On a gantry's side beam, a guide rail and a toothed rack must lie straight and parallel. This part is their common seat on the front half of the beam. Sizes are from the beam's centre line and mid-length.

- Beam: welded steel tube, flat on top to 63.5 mm from the centre line, then rounded with a 12.7 mm radius.
- Rail: 20 mm wide, axis at 64 mm. M5 screws every 60 mm, from 1,380 to 60 mm in front of the middle.
- Rack: 24 mm wide, back at 40 mm, teeth toward the centre line. M6 screws at 32 mm, every 125 mm, from 1,207.5 to 82.5 mm.
- Rail and rack have 1.2 mm chamfers along the lower edges that face each other.
- Guide blocks run along the rail, 4.6 mm above the seat, and reach to 42 mm from the centre line.
- Rail and rack parallel within 0.02 mm.
- The next length of seat begins 30 mm in front of the middle. A stop block comes to 15 mm from the centre line.
- Loads: 1.9 kN from a guide block, 2.2 kN along the rack.
- Once on the beam, at most 0.5 mm can be ground off.
- 60 a year.

Rail and rack face each other with 14 mm between them, so one rib fills that gap and locates both. It is 14 mm wide and 3.5 mm high. Its two flanks are ground in one holding, which makes rail and rack parallel whatever the tube does. A small step at the rib's root gives the grinding wheel room to run out.

The tube's corner begins to fall away under the rail's axis, so the rail can't lie on the tube itself. The strip runs from 75 to 17.85 mm from the centre line. It carries the rail's full width and stays clear of the stop block.

It is S235 flat bar, which welds well to the tube. The rib is milled beforehand, because the grinder can't remove that much. After welding, the seat is ground from 4.76 to 4.3 mm.

The strip is 1,365 mm long and has 23 M5 and 10 M6 threads, tapped in line with the tube's wall for more grip.

CAD program (build123d, mm):

```python
"""X front master strip."""

from build123d import *

STRIP_H = 4.3
RAIL_W = 20
RAIL_PITCH = 60
RAIL_GAUGE = 128  # leaves room for rack and pinion between the blocks
X_RAIL_L = 2780
RACK_BACK_X = -40
RACK_HOLE_X = 8
RACK_HOLE_PITCH = 125
RACK_LONG, RACK_SHORT = 1000, 600  # the short one is bought cut to length
X_RACK_START, X_RACK_LONGS = -1270, 2
STRIP_EDGE = 75
MASTER_STRIP_W = 57.15
X_STRIP_L = 2790
RIB_XS, RIB_H = ((RAIL_W - RAIL_GAUGE) / 2, RACK_BACK_X), 3.5
RIB_ROOT = 0.5
X_STRIP_JOINTS = (-30,)


def row(pitch, count, middle=0):
    return [middle + (k - (count - 1) / 2) * pitch for k in range(count)]


def rail_holes(length, middle=0):
    return row(RAIL_PITCH, length // RAIL_PITCH + 1, middle)


def rack_holes(length):
    return [(k + 0.5) * RACK_HOLE_PITCH for k in range(round(length / RACK_HOLE_PITCH))]


def rack_run(start, longs):
    """Start and length of each rack on a beam: whole lengths, then a short one."""
    return [(start + k * RACK_LONG, RACK_LONG if k < longs else RACK_SHORT) for k in range(longs + 1)]


def rack_points(run):
    return [(RACK_BACK_X + RACK_HOLE_X, start + y) for start, length in run for y in rack_holes(length)]


def master_lengths(length, joints, rail, racks):
    """Start, end and tapped holes of each length of a master strip."""
    ends = (-length / 2, *joints, length / 2)
    return [(a, b, [(Plane.XY, "tap", size, [p for p in points if a < p[1] < b]) for size, points in ((5, rail), (6, racks))]) for a, b in zip(ends, ends[1:])]


RAIL_XS = row(RAIL_GAUGE, 2)
X_RAIL_ROWS = [[(x, y) for y in rail_holes(X_RAIL_L)] for x in RAIL_XS]  # master rail, second rail
X_RACKS = rack_run(X_RACK_START, X_RACK_LONGS)
X_MASTERS = master_lengths(X_STRIP_L, X_STRIP_JOINTS, X_RAIL_ROWS[0], rack_points(X_RACKS))  # front, rear


def wall_holes(groups, wall):
    for face, _, size, points in groups:
        with Locations(face):
            with Locations(*points):
                Hole(size / 2, 1.5 * wall)


def master_strip(start, end, holes):
    """The seat of the master rail and the racks, with the rib between them."""
    with BuildPart() as strip:
        with BuildSketch(Plane.XZ.offset(-end)):
            with Locations((-STRIP_EDGE, 0)):
                Rectangle(MASTER_STRIP_W, STRIP_H, align=(Align.MIN, Align.MAX))
            with Locations((sum(RIB_XS) / 2, 0)):
                Rectangle(RIB_XS[1] - RIB_XS[0], RIB_H, align=(Align.CENTER, Align.MIN))
                Rectangle(RIB_XS[1] - RIB_XS[0] + 2 * RIB_ROOT, RIB_ROOT, align=(Align.CENTER, Align.MIN))
        extrude(amount=end - start)
        wall_holes(holes, STRIP_H)
    return strip.part


result = master_strip(*X_MASTERS[0])
```
